The shin frame of a prosthetic knee is open at the back and needs a cover that closes the calf and carries the wearer's controls. Measure from the knee axis, x forward, z up, in mm. The cover follows the frame's outside, 71 wide at the knee, 67 at z -140, with its rear at x -43 at z -100, and leaves 0.1 for tape. Above z -93 the back stays open for the bending thigh; above z 23 nothing may stand ahead of x -9, where a key reaches the socket's screws. A 38 x 26 circuit board has its outer face at x -37, centred at z -113, with M2 screws at y ±16, z -107. Two 7 mm keys (y ±7) on a 26 x 11 x 4.3 pad and a 2.5 mm light come through at z -107, an 8 mm charging socket at z -120, and its lid's stud at y 12 beside it. Two 2.2 mm screws enter the frame at y ±9, z -134. Rain and knocks; 1,200 a year.

The cover is a thin curved skin with many small seats, so it is injection moulded in PC-ABS, which takes knocks and melted-in inserts. The wall is 2 mm, and 2.5 mm on the side wings ahead of a crease.

The mould opens toward the back, along the controls' own axes. Key, light and socket holes therefore come straight from the tool, and the bosses widen toward the wall at 1 degree. Two 5.6 mm bosses take M2 inserts and hold the board from inside, so no board screw shows. A flat seat traps the key pad against the board.

Round the charging hole lies a flat 12 mm rim, because a lid cannot seal on the curved calf. A 5 mm seat at the same height takes the lid's stud. Along the rim's top 1.4 mm the curved skin would stand up to 0.15 above it and hold the lid off, so the skin is cut back to the rim's face, x -44.2, over the whole 12 mm circle; that leaves at least 1.8 of wall. The foot screws sit in 4.6 mm counterbores. A notch at the top of each wing lets the key in.

CAD program (build123d, mm):

```python
"""Rear cover."""

import math
from functools import cache
from build123d import *

SHELL = [(-205, -29, 29, 29, 0, 33, 14, -14, 0), (-188, -32, 33, 31, 0, 15, 19, -16, 6), (-168, -35, 35, 33, 0, 4, 23, -18, 14), (-140, -39, 38, 33.6, 0, 2.5, 26, -21, 20),
         (-100, -43, 40, 34.3, 1, 2.5, 29, -27, 25), (-45, -43, 42, 34.9, 4, 2.5, 31, -27, 28), (-8, -44, 43, 35.4, 12, 1.8, 32, -30, 28), (20, -46, 47, 35.8, 22, 1.5, 35, -34, 24),
         (27, -45, 47, 34.8, 24, 1.5, 35, -34, 20), (32, -42, 44, 31.5, 25, 1.5, 34, -32, 16), (34, -37, 39, 26.5, 25, 1.5, 30, -29, 14)]
SEAM, SHOULDER, CROWN = SHELL[0][0], SHELL[-4][0], SHELL[-1][0]
COVER_WALL = 2
BOND = 0.1
WING_LINE = [(-48, -152), (-42, -146), (-37, -135), (-26, -104), (-18, -77), (-8, -44), (2, -10), (11, 16), (19, 40)]
WING_CREASE, WING_RISE = [(-34, -124), (-31, -99), (-23, -72), (-15, -45), (-9, -15), (-5, 26)], 0.5  # the wing stands proud ahead of this line
OPENING = [(-50, -99), (-39, -89), (-29, -70), (-24, -45), (-24, -21), (-30, -4), (-34, 12), (-31, 25), (-21, 31)]
COVER_HEM, HEM_Z, HEM_DRAFT = (37.2, 40.3), -102, 1  # half axes and middle of the ellipse that trims the rear cover's lower edge to a land, seen from behind
KEY_NOTCH = [(-21, 36), (-9, 22.5), (30, 20), (30, 40)]  # lets a key reach the side screws of the socket's receiver; its edges lean to the mould's pull
BOARD_T = 1
BOARD_INSERT = (3, 3)
COVER_SCREW = (2.2, 6.5)
TRAY_BOSS = (5.6, 4.7)
CONSOLE_AT = (-36, -113)
CONSOLE_SCREWS = 32
KEY_ROW = 6
KEY_PITCH = 14
PORT_ROW = -7
CONSOLE_HOLES = [(side * CONSOLE_SCREWS / 2, KEY_ROW) for side in (-1, 1)]
KEYPAD = (26, 11, 4.3)
KEY_D = 7
LIGHT_D = 2.5
PORT = (8, 4)
PORT_SEAT = (12, 8.2)
TETHER_X = -12
TETHER_STUD = 2.4
TETHER_BARB = 3.6
TETHER_Z = 3.6
COVER_SCREWS = (18, -134)
COVER_SCREW_X = -40.3


def turned(*points):
    """Half of a round piece, from (diameter, z) corners."""
    return Face(Wire.make_polygon([(d / 2, 0, z) for d, z in points]))


def stepped(z, *steps, bore=0):
    """Half of a shaft that starts at z: (diameter, z where it ends) for each step."""
    points = [(bore, z)]
    for d, end in steps:
        points += [(d, points[-1][1]), (d, end)]
    return turned(*points, (bore, points[-1][1]))


def drill(at, along, *steps, point=140, lead=0):
    """Cuts a stepped hole: (diameter, depth) for each step; it starts with a lead-in and ends in the drill's point, as each step of a twist drill (118) does."""
    (d, depth), slope = steps[-1], 1 / math.tan(math.radians(point / 2))
    points = [(0, -0.5), (steps[0][0] + 2 * lead, -0.5), (steps[0][0] + 2 * lead, 0)]
    for k, (size, end) in enumerate(steps):
        start = points[-1][1] + (points[-1][0] - size) / 2 * slope * (point == 118) if k else lead
        points += [(size, start), (size, end)]
    outline = turned(*dict.fromkeys([*points, (0, depth + d / 2 * slope)]))
    add(Plane(at, z_dir=along) * Solid.revolve(outline, 360, Axis.Z), mode=Mode.SUBTRACT)


def side_view(*runs):
    """An outline in the x-z plane: a spline through each run of three points or more, straight lines between the rest."""
    edges, runs = [], [[Vector(x, 0, z) for x, z in run] for run in runs]
    for run, after in zip(runs, runs[1:] + runs[:1]):
        if len(run) > 1:
            edges.append(Edge.make_spline(run) if len(run) > 2 else Edge.make_line(*run))
        edges.append(Edge.make_line(run[-1], after[0]))
    return Face(Wire(edges))


def across(outline, half=70):
    return Solid.extrude(Pos(0, -half, 0) * outline, (0, 2 * half, 0))


def even(rows, step):
    """Rows at even steps, on curves that pass through the given ones without overshooting them."""
    gaps = [math.hypot(b[0] - a[0], max(abs(v - u) for u, v in zip(a[1:4], b[1:4]))) for a, b in zip(rows, rows[1:])]
    rates = [[(v - u) / h for u, v in zip(a, b)] for a, b, h in zip(rows, rows[1:], gaps)]
    slopes = [rates[0], *([2 * p * q / (p + q) if p * q > 0 else 0 for p, q in zip(a, b)] for a, b in zip(rates, rates[1:])), rates[-1]]
    out, count = [], round(sum(gaps) / step)
    for i in range(count + 1):
        s, k = i * sum(gaps) / count, 0
        while k < len(gaps) - 1 and s > gaps[k]:
            s, k = s - gaps[k], k + 1
        t, h = s / gaps[k], gaps[k]
        out.append([(1 + 2 * t) * (1 - t) ** 2 * a + t * (1 - t) ** 2 * h * p + t * t * (3 - 2 * t) * b + t * t * (t - 1) * h * q for a, b, p, q in zip(rows[k], rows[k + 1], slopes[k], slopes[k + 1])])
    return out


def shell_section(z, rear, front, half, crest, curvature, crease, corner, kink):
    """A crowned side, a crease to the rounded shin front, and a rounded calf."""
    side = lambda x: half - curvature * (x - crest) ** 2 / 2000
    slope = lambda x: -curvature * (x - crest) / 1000

    def end(x, tip, rise, full=0.62):
        apex = (tip - math.copysign(0.5, tip), side(x) + rise * (tip - x))
        return [(x, side(x)), (x + full * (apex[0] - x), side(x) + full * (apex[1] - side(x))), (tip + full * (apex[0] - tip), full * apex[1]), (tip, 0)]

    curves = [end(crease, front, math.tan(math.atan(slope(crease)) - math.radians(kink)))[::-1],
              [(crease, side(crease)), ((crease + corner) / 2, side(crease) + slope(crease) * (corner - crease) / 2), (corner, side(corner))], end(corner, rear, slope(corner))]
    curves += [[(x, -y) for x, y in c[::-1]] for c in curves[::-1]]
    return Wire([Edge.make_bezier(*[(x, y, z) for x, y in c]) for c in curves])


@cache
def shell(out=0.0):
    """The knee's outer form, or a surface so far outside it."""
    sections = []
    for z, rear, front, half, crest, curvature, crease, corner, kink in even(SHELL, 8):
        up, wide = out * max(z - SHOULDER, 0) / (CROWN - SHOULDER), out * min((CROWN + 2 - z) / 10, 1)
        sections.append(shell_section(z + up, rear - wide, front + wide, half + wide, crest, 1000 / (1000 / curvature + out), crease + 0.4 * wide, corner - 0.3 * wide, kink))
    return Solid.make_loft(sections)


def behind_wing_line(shift=0.0):
    return Pos(shift, 0, 0) * across(side_view(WING_LINE, [(WING_LINE[-1][0], 70), (-90, 70)], [(-90, -190), (WING_LINE[0][0], -190)]))


def wing_room():
    return behind_wing_line() - across(side_view(KEY_NOTCH[:2], KEY_NOTCH[2:]))


def before_opening():
    return across(side_view([(-60, -170), (-60, OPENING[0][1] - 2)], OPENING, [(60, OPENING[-1][1] + 4), (60, -170)]))


def console():
    """The console board's underside; its z points out of the calf."""
    return Plane((CONSOLE_AT[0], 0, CONSOLE_AT[1]), x_dir=(0, -1, 0), z_dir=(-1, 0, 0))


def console_bosses():
    """What stands on the inside of the rear cover: the keypad's seat, two screw bosses, the charging port's collar and a boss for its cover's stud."""
    with BuildPart() as bosses:
        with BuildSketch(console().offset(BOARD_T + KEYPAD[2])):
            with Locations((0, KEY_ROW)):
                RectangleRounded(KEYPAD[0], KEYPAD[1], 3)
        extrude(amount=5, taper=-1)
        with BuildSketch(console().offset(BOARD_T)):
            with Locations(*CONSOLE_HOLES):
                Circle(TRAY_BOSS[0] / 2)
        extrude(amount=8, taper=-1)
        with BuildSketch(console().offset(BOARD_T + PORT[1] / 2)):
            with Locations((0, PORT_ROW)):
                Circle(PORT_SEAT[0] / 2 - 0.5)
        extrude(amount=7, taper=-1)
        with BuildSketch(console().offset(TETHER_Z)):
            with Locations((TETHER_X, PORT_ROW)):
                Circle(TETHER_BARB / 2 + 0.7)
        extrude(amount=5, taper=-1)
        add(shell(BOND + COVER_WALL / 2), mode=Mode.INTERSECT)
        for x, y in CONSOLE_HOLES:
            drill(console().from_local_coords((x, y, BOARD_T)), (-1, 0, 0), (BOARD_INSERT[0], BOARD_INSERT[1] + 0.5), point=180)
    return bosses.part


def port_rims():
    """The flat seats of the port's cover and of its strap's end; the first has 0.5 to spare, which is cut off with the skin."""
    return [console() * Pos(x, PORT_ROW, PORT_SEAT[1] - h) * Solid.make_cone(d / 2 + slope * h, d / 2 - slope * spare, h + spare)
            for x, d, h, slope, spare in ((0, PORT_SEAT[0], 2, 0.25, 0.5), (TETHER_X, TETHER_BARB + 1.4, 3.4, 0.03, 0))]


def above_port_rim():
    """What stands above the seat of the port's cover, where the curved skin would hold the cover off."""
    return console() * Pos(0, PORT_ROW, PORT_SEAT[1]) * Solid.make_cone(PORT_SEAT[0] / 2 + 0.1, PORT_SEAT[0] / 2 + 0.6, 2)


def console_holes():
    """Holes for the keys, the light, the charging port, its cover's stud and two screws."""
    tapered = lambda d, x, y: console() * Pos(x, y, 2) * Solid.make_cone(d / 2, d / 2 + 0.15, 12)
    holes = [*(tapered(KEY_D + 0.4, side * KEY_PITCH / 2, KEY_ROW) for side in (-1, 1)), tapered(LIGHT_D + 0.2, 0, KEY_ROW), tapered(PORT[0] + 0.1, 0, PORT_ROW),
             tapered(TETHER_STUD + 0.1, TETHER_X, PORT_ROW)]
    seat = Solid.revolve(stepped(-3, (COVER_SCREW[0] + 0.3, 0), (4.6, 4)), 360, Axis.Z)
    return holes + [Plane((COVER_SCREW_X, side * COVER_SCREWS[0] / 2, COVER_SCREWS[1]), z_dir=(-1, 0, 0)) * seat for side in (-1, 1)]


def beyond_hem():
    """What lies outside the land on the rear cover's lower edge."""
    with BuildPart() as waste:
        depth = 2 * COVER_HEM[0]
        with Locations((0, 0, HEM_Z)):
            Box(depth, 2 * depth, depth, align=(Align.MAX, Align.CENTER, Align.MAX))
        for x in (-depth, 0):
            with BuildSketch(Plane.YZ.offset(x)), Locations((0, HEM_Z)):
                Ellipse(*(r + (x - COVER_SCREW_X) * math.tan(math.radians(HEM_DRAFT)) for r in COVER_HEM))
        loft(ruled=True, mode=Mode.SUBTRACT)
    return waste.part


@cache
def cover_outside():
    with BuildPart() as outside:
        add(shell(BOND + COVER_WALL + WING_RISE))
        behind_crease = across(side_view(WING_CREASE, [(WING_CREASE[-1][0], 70), (-90, 70)], [(-90, SEAM - 10), (WING_CREASE[0][0], SEAM - 10)]))
        add(behind_crease - shell(BOND + COVER_WALL), mode=Mode.SUBTRACT)
        add(beyond_hem(), mode=Mode.SUBTRACT)
    return outside.part


with BuildPart() as cover:
    add(cover_outside())
    add(shell(BOND), mode=Mode.SUBTRACT)
    add(before_opening(), mode=Mode.INTERSECT)
    add(wing_room(), mode=Mode.INTERSECT)
    add(console_bosses())
    add(port_rims())
    add(above_port_rim(), mode=Mode.SUBTRACT)
    add(console_holes(), mode=Mode.SUBTRACT)

result = cover.part
```
